The front half of a 1.8 kg round robot's rim must yield 4.5 mm when it hits furniture at 0.3 m/s, and show which side was hit. Heights are from the floor, radii from the robot's axis. It continues a wall of 160 mm radius at 28 mm height, and slides between a shelf at 65.3 and a disc edge at 67.8 mm, round a fixed wall of 147.5 mm radius at 28 mm height, which leans in by 1° above. A peg 145.4 mm ahead guides it, and it swings about this peg; stops 144 mm to either side let each end go back 4.5 mm. Two springs of 1 to 2 N meet it 70 mm either side of the nose, 136.5 mm ahead and 34 mm up; switches 45° off the nose need a push at 151 mm radius, 44 mm up. At 49 mm height it takes a skirt, at 153.5 mm radius, 17° and 58° ahead of each side, and sensor boards at the nose and 29° ahead of each side, which look out below 60 mm through a 1.3 mm window. Yearly need: 100,000.

The hit carries ½ × 1.8 × 0.3² = 0.08 J. The springs absorb about 2 × 1.6 N × 4.5 mm = 0.014 J, so six ribs, 2.4 mm thick at the top and 1.1 mm at the bottom, are there to take the rest. On a hit from ahead the four nearer the nose reach the fixed wall about 0.2 mm past full travel; on a hit on one side the rearmost rib of that side does.

I mould it in ABS with a 2.5 mm wall. A 2 mm flange at the top slides with 0.2 mm over the shelf and 0.3 mm under the disc. The window lies in a recess 1.3 mm deep, which leaves 1.2 mm of wall behind it.

The sensor openings run straight ahead at the nose and sideways on the flanks, so three slides can form them. Baffles 1.2 mm thick keep each sensor from its neighbour's light.

A tongue 9 mm wide and 1.8 mm thick at its tip hangs down to each switch. It bends 1 mm at about 5 N, so it gives if a switch bottoms early. Pairs of ribs back the springs.

CAD program (CadQuery, mm):

```python
"""Bumper."""

import math
import cadquery as cq

WALL = 2
DRAFT, DEEP_DRAFT = 1, 0.6  # the second for tall ribs, bosses and cores
SHUT_DRAFT = 3  # edges along which cavity and core shut on each other
ROOT_R, RIB_R = 1, 0.5  # inside corners between walls, and at the roots of ribs and bosses
SIDES = (-1, 1)  # left, right
BODY_R = 160
TOP_Z = 75
BELT_Z = 28  # joint of the white shell and the black chassis
CREST_Z = 74.5  # the ridge round the top
GROOVE_R = 151.5
GROOVE_Z = 67.5
GAP_Y = (-5.5, 0.5)  # ends of the rear wall and of the bumper
WINDOW_Z = (40, 63)
WINDOW_Y = 13.5
WINDOW_T = 1.3
WINDOW_CORNER = 3
SMALL_PILOT = 1.8
SMALL_BOSS = 4.6
FRONT_R = 147.5
BUMPER_WALL = 2.5
BUMPER_TRAVEL = 4.5
FLANGE_R = 142
BUMPER_BOSS_R, BUMPER_BOSS_Z = 153.5, 49
SKIRT_SCREWS = (17, 58, 122, 163)
GUIDE_Y = 145.4
STOP_AT = (144, 16)
BUMPER_YAW = math.degrees(BUMPER_TRAVEL / (2 * STOP_AT[0]))  # with one end back
KNOCK_RIBS = (10, 51, 76)  # just past full travel these meet the fixed wall, and take the blow: the last two of each side on a hit from ahead, the first on a hit on its own side
SPRING_X, SPRING_Z, SPRING_D = 70, 34, 6
SPRING_Y = (118, 136.5)
SHOULDER, TONGUE_R, TONGUE_W, TONGUE_T = 45, 151, 9, 1.8  # a springy tongue on each shoulder pushes a switch
EYE_SCREW = (19.5, 151.5)
EYE_TOP = 60
EYE_CELLS = ((3.2, 9), (11, 16.5))  # openings on each side of the nose: a dock receiver that looks to its own side, and half of the obstacle sensor
FLANK_ANGLE = 29
FLANK_SCREW = (16.5, 151.8)
FLANK_CELLS = ((-13.2, -7.2), (-4.2, 4.2), (7.2, 13.2))  # openings on each flank: wall sensor, with a dock receiver between its halves
BRUSH_TOP = 39.5  # top of the fixed case that carries each switch
SWITCH_TIP = 7
SWITCH_PRESSED = 7.8  # at the stops; the lever trips at 8.8 +- 0.8 from the holes, and lets go by 10.4
SWITCH_FREE = SWITCH_PRESSED + BUMPER_TRAVEL * math.sin(math.radians(SHOULDER))  # 11
BUMP_SWITCH = (SWITCH_TIP, TONGUE_R - SWITCH_FREE, BRUSH_TOP + 1.2)  # the switch's place, with y pointing outward through the shoulder


def lean(height, draft=DRAFT):
    return abs(height) * math.tan(math.radians(draft))


def polar(radius, angle):
    return radius * math.cos(math.radians(angle)), radius * math.sin(math.radians(angle))


def pairs(*points):
    """Each point on the left and on the right."""
    return [(side * x, y) for x, y in points for side in SIDES]


def span(middle, size):
    return middle - size / 2, middle + size / 2


def grown(ends, by):
    return min(ends) - by, max(ends) + by


def block(xs, ys, zs, draft=DRAFT, at=(cq.Location(),)):
    """A drafted pad or pocket; its sizes hold at the first height."""
    width, depth = max(xs) - min(xs), max(ys) - min(ys)
    narrowing = 2 * lean(zs[1] - zs[0], draft)
    form = (
        cq.Workplane("XY", origin=(sum(xs) / 2, sum(ys) / 2, zs[0]))
        .rect(width, depth)
        .workplane(offset=zs[1] - zs[0])
        .rect(width - narrowing, depth - narrowing)
        .loft(ruled=True)
    )
    return cq.Workplane("XY").newObject([form.val().moved(place) for place in at])


def posts(points, d, zs, draft=DRAFT):
    """Round bosses or cored holes; d holds at the second height, their tip."""
    foot, top = sorted(zs)
    root = d / 2 + lean(top - foot, draft)
    radii = (root, d / 2) if zs[0] < zs[1] else (d / 2, root)
    cone = cq.Solid.makeCone(*radii, top - foot)
    return (
        cq.Workplane("XY", origin=(0, 0, foot))
        .pushPoints(points)
        .eachpoint(lambda place: cone.moved(place), True)
    )


def pilots(points, d, zs):
    """Tapered holes for thread-forming screws, with a lead-in at the first height, where d holds."""
    holes = posts(points, d - 2 * lean(zs[1] - zs[0], DEEP_DRAFT), zs, DEEP_DRAFT)
    lead_in = (zs[0], zs[0] + math.copysign(0.3, zs[1] - zs[0]))
    return holes.union(posts(points, d - 2 * lean(0.3, DEEP_DRAFT), lead_in, 45))


def spun(*angles):
    return [cq.Location((0, 0, 0), (0, 0, 1), angle) for angle in angles]


def spot(place, x, y):
    """Where a point of a placed unit lies in plan."""
    point = (place * cq.Location((x, y, 0))).toTuple()[0]
    return point[0], point[1]


def rim_place(side, angle):
    """At the robot's centre; y points outward, so many degrees ahead of that side."""
    return cq.Location((0, 0, 0), (0, 0, 1), side * (angle - 90))


def both(angle):
    return [rim_place(side, angle) for side in SIDES]


def wall_r(z):
    """The white wall's radius: it leans in more and more toward the ridge."""
    return BODY_R - (z - BELT_Z) / 50 - (z - BELT_Z) ** 2 / 900


def wall_arc(z0, z1, inset=0):
    return [(wall_r(z) - inset, z) for z in (z0, (z0 + z1) / 2, z1)]


def rim_form(inner_r):
    """Outside of the white wall, with its ridge and the groove behind it."""
    shoulder = CREST_Z - 0.9
    crest = wall_r(shoulder) - 1.1
    wall = wall_arc(BELT_Z, shoulder)
    section = (
        cq.Sketch()
        .arc(*wall)
        .arc(wall[2], (crest, CREST_Z), (crest - 1, shoulder + 0.3))
        .segment((GROOVE_R, GROOVE_Z))
        .segment((inner_r, GROOVE_Z))
        .segment((inner_r, BELT_Z))
        .close()
        .assemble(tag="section")
        .vertices(cq.selectors.NearestToPointSelector((GROOVE_R, GROOVE_Z, 0)), tag="section")
        .fillet(ROOT_R)
    )
    return cq.Workplane("XZ").placeSketch(section).revolve(360, (0, 0, 0), (0, 1, 0))


def rim_room(inner_r, wall):
    """The hollow under the wall, which reaches up into the ridge."""
    peak, under = GROOVE_Z + 0.5, GROOVE_Z - WALL
    section = (
        cq.Sketch()
        .arc(*wall_arc(BELT_Z - 1, peak, wall))
        .segment((GROOVE_R + 2.3, peak))
        .segment((GROOVE_R + 1.1, under))
        .segment((inner_r, under))
        .segment((inner_r, BELT_Z - 1))
        .close()
        .assemble(tag="section")
        .vertices(">Y", tag="section")
        .fillet(RIB_R)
    )
    return cq.Workplane("XZ").placeSketch(section).revolve(360, (0, 0, 0), (0, 1, 0))


def window_form(proud):
    """The dark window's band; its recess stands proud, with edges that flare outward."""
    low, high, far = *WINDOW_Z, BODY_R + 10
    flare = lean(WINDOW_T + proud, 12)
    back = wall_arc(low, high, WINDOW_T)
    face = wall_arc(low - flare, high + flare, -proud)
    band = (
        cq.Workplane("XZ")
        .moveTo(*back[0])
        .threePointArc(back[1], back[2])
        .lineTo(*face[2])
        .threePointArc(face[1], face[0])
        .close()
        .revolve(360, (0, 0, 0), (0, 1, 0))
    )
    bottom, top = grown(WINDOW_Z, 0.6)
    outline = (
        cq.Workplane("XY")
        .box(2 * far, far - WINDOW_Y, top - bottom)
        .edges("|X")
        .fillet(WINDOW_CORNER)
        .translate((0, (WINDOW_Y + far) / 2, (bottom + top) / 2))
    )
    return band.intersect(outline)


def skirt_screws():
    return [polar(BUMPER_BOSS_R, angle) for angle in SKIRT_SCREWS]


def eye_screws():
    """Those of the board at the nose, then those of the left and the right flank."""
    return pairs(EYE_SCREW) + [spot(rim_place(side, FLANK_ANGLE), *screw) for side in SIDES for screw in pairs(FLANK_SCREW)]


def eye_openings():
    """The holes behind the window through which the sensors look: along y at the nose and along x on the flanks, the ways of three slides."""
    middle, zs = wall_r(EYE_TOP - 5) - BUMPER_WALL + 0.4, (BUMPER_BOSS_Z + 0.2, EYE_TOP)
    openings = cq.Workplane("XY")
    for side in SIDES:
        for x0, x1 in EYE_CELLS:
            openings = openings.union(block((side * x0, side * x1), (WINDOW_Y, BODY_R + 1), zs, draft=0))
        for cell in FLANK_CELLS:
            ys = [spot(rim_place(side, FLANK_ANGLE), x, middle)[1] for x in cell]
            openings = openings.union(block((0, side * (BODY_R + 1)), ys, zs, draft=0))
    return openings.cut(rim_room(1, BUMPER_WALL + 0.05))


def bumper_reach(angle):
    """How far the bumper comes inward at that angle, on a hit from ahead or on its own side."""
    ahead, aside = math.sin(math.radians(angle)), math.cos(math.radians(angle))
    return max(BUMPER_TRAVEL * ahead, BUMPER_TRAVEL / 2 * ahead + GUIDE_Y * math.radians(BUMPER_YAW) * aside)


def end_gussets(depth):
    """The gussets that close the ends of the bumper's ridge."""
    root, under = GROOVE_Z + 0.7, GROOVE_Z - WALL
    return (
        cq.Workplane("XZ", origin=(0, GAP_Y[1] + WALL, 0))
        .polyline([
            (GROOVE_R - 1.5, under),
            (wall_r(WINDOW_Z[1]) - 1.5, WINDOW_Z[1] - 1),
            (wall_r(root) - 1.5, root),
            (GROOVE_R + 1, root),
            (GROOVE_R - 1.5, under + 1),
        ])
        .close()
        .extrude(depth)
        .mirror("YZ", union=True)
    )


def end_reliefs():
    """A shallow scallop inside each end of the bumper, so that the edge there leans enough for the tool to shut on it."""
    radius, height, draft = 10, 20, SHUT_DRAFT + 1
    return posts(pairs((BODY_R - BUMPER_WALL + 0.5 - radius, GAP_Y[1])), 2 * (radius - lean(height, draft)), (BELT_Z, BELT_Z + height), draft)


far, under = BODY_R + 10, GROOVE_Z - WALL
root, tip = GROOVE_Z + 0.7, SPRING_Z - SPRING_D / 2 - 1
slope, baffle = lean(root - SPRING_Z, DEEP_DRAFT), (BUMPER_BOSS_Z + 0.2, root)

bumper = (
    rim_form(FLANGE_R)
    .cut(rim_room(FLANGE_R - 1, BUMPER_WALL))
    .union(end_gussets(2 * WALL))
    .intersect(block((-far, far), (GAP_Y[1], far), (BELT_Z, TOP_Z)))
    .cut(window_form(proud=1))
    .cut(eye_openings())
    .cut(end_reliefs())
)

# everything from here on lies inside
inside = block((BUMPER_BOSS_R, BODY_R), span(0, 1.9), (root, BUMPER_BOSS_Z), at=spun(*SKIRT_SCREWS))
spring_ribs = [cq.Location((x, y, 0)) for x, y in pairs(*[(x, 0) for x in span(SPRING_X, SPRING_D - 1)])]
inside = inside.union(block(span(0, 1.9), (SPRING_Y[1] - slope, far), (root, tip), DEEP_DRAFT, spring_ribs))
for angle in KNOCK_RIBS:
    face = FRONT_R - lean(under - BELT_Z) + bumper_reach(angle) + 0.15
    inside = inside.union(block(span(0, 2.4), (face, far), (root, tip), at=both(angle)))
for side in SIDES:  # the tongues give, if a switch bottoms early
    inside = inside.union(
        block(span(-side * 1.5, TONGUE_W), (TONGUE_R, TONGUE_R + TONGUE_T), (BUMP_SWITCH[2] + 0.5, root), -DEEP_DRAFT, [rim_place(side, SHOULDER)])
    )

# baffles keep each sensor from its neighbour's light
nose_baffles = [cq.Location((x, 0, 0)) for x in (0, *span(0, EYE_CELLS[0][1] + EYE_CELLS[1][0]))]
flank_baffles = [place * cq.Location((x, 0, 0)) for place in both(FLANK_ANGLE) for x in span(0, FLANK_CELLS[1][1] + FLANK_CELLS[2][0])]
inside = (
    inside
    .union(block(span(0, 1.2), (FLANGE_R + BUMPER_TRAVEL + 1.8, far), baffle, -DEEP_DRAFT, nose_baffles))
    .union(block(span(0, 1.2), (FRONT_R + 1.5, far), baffle, -DEEP_DRAFT, flank_baffles))
    .union(posts(skirt_screws() + eye_screws(), SMALL_BOSS - 0.2, (root, BUMPER_BOSS_Z), DEEP_DRAFT))
)

room = (
    cq.Workplane("XZ")
    .polyline([
        (FLANGE_R, BELT_Z),
        (wall_r(BELT_Z) - 1.8, BELT_Z),
        (wall_r(root) - 1.8, root),
        (GROOVE_R + 1, root),
        (GROOVE_R, root - 1),
        (FLANGE_R, root - 1),
    ])
    .close()
    .revolve(360, (0, 0, 0), (0, 1, 0))
)
inside = inside.intersect(room).cut(pilots(skirt_screws() + eye_screws(), SMALL_PILOT, (BUMPER_BOSS_Z, under)))

result = bumper.union(inside)
```
